The drone lands on two level carbon tubes, and this part goes on each tube end: four per aircraft, 60,000 a year. It closes the tube, touches the ground and softens the landing.

The tube is 16 mm outside and 14 mm inside. A joint in the middle of each tube reaches 10.8 mm below the tube's axis and must stay off flat ground while the drone stands. The aircraft weighs up to 9.2 kg; count on a 3 g landing spread over the four ends, about 68 N each. Ground may be wet grass, gravel or a tailgate, at -20 to 50 °C. It mustn't come off when the leg is dragged.

EPDM rubber cushions the landing, closes the tube and stands weather and cold. It is pressed in a split mould round a core.

The outside is 24 mm across, so the tube's axis stands 12 mm up and the middle joint clears flat ground by 1.2 mm before the rubber gives; in a hard landing it may touch. That also leaves 4 mm of rubber between tube and ground.

The cap is 22 mm long with a 3 mm end wall. The other 19 mm sleeve the tube, which gives 16π × 19 = 955 mm² for the adhesive that keeps a dragged cap on.

Two grooves, 1 mm deep, run round the outside. The outer end is bevelled by 2 mm, and toward the mouth the cap tapers to 20 mm, so both ends catch less when the leg slides over grass. Some edges remain that can catch: the steep sides of the grooves, and at the mouth a 2 mm step down to the tube, whose rim stands 2 mm above flat ground.

CAD program (CadQuery, mm):

```python
"""Foot cap."""

import cadquery as cq

FOOT_D = 16
FOOT_CAP_D = 24
FOOT_CAP_LONG = 22
FOOT_CAP_END = 3

r = FOOT_CAP_D / 2
ribs = [p for z in (5.5, 10.5) for p in ((r, z - 1), (r - 1, z - 0.5), (r - 1, z + 0.5), (r, z + 1))]
cap = (
    cq.Workplane("XZ")
    .polyline([
        (0, 0),
        (r - 2, 0),
        (r, 2),
        *ribs,
        (r, 15),
        (r - 2, FOOT_CAP_LONG),
        (FOOT_D / 2, FOOT_CAP_LONG),
        (FOOT_D / 2, FOOT_CAP_END),
        (0, FOOT_CAP_END),
    ])
    .close()
    .revolve(360, (0, 0, 0), (0, 1, 0))
)

result = cap
```
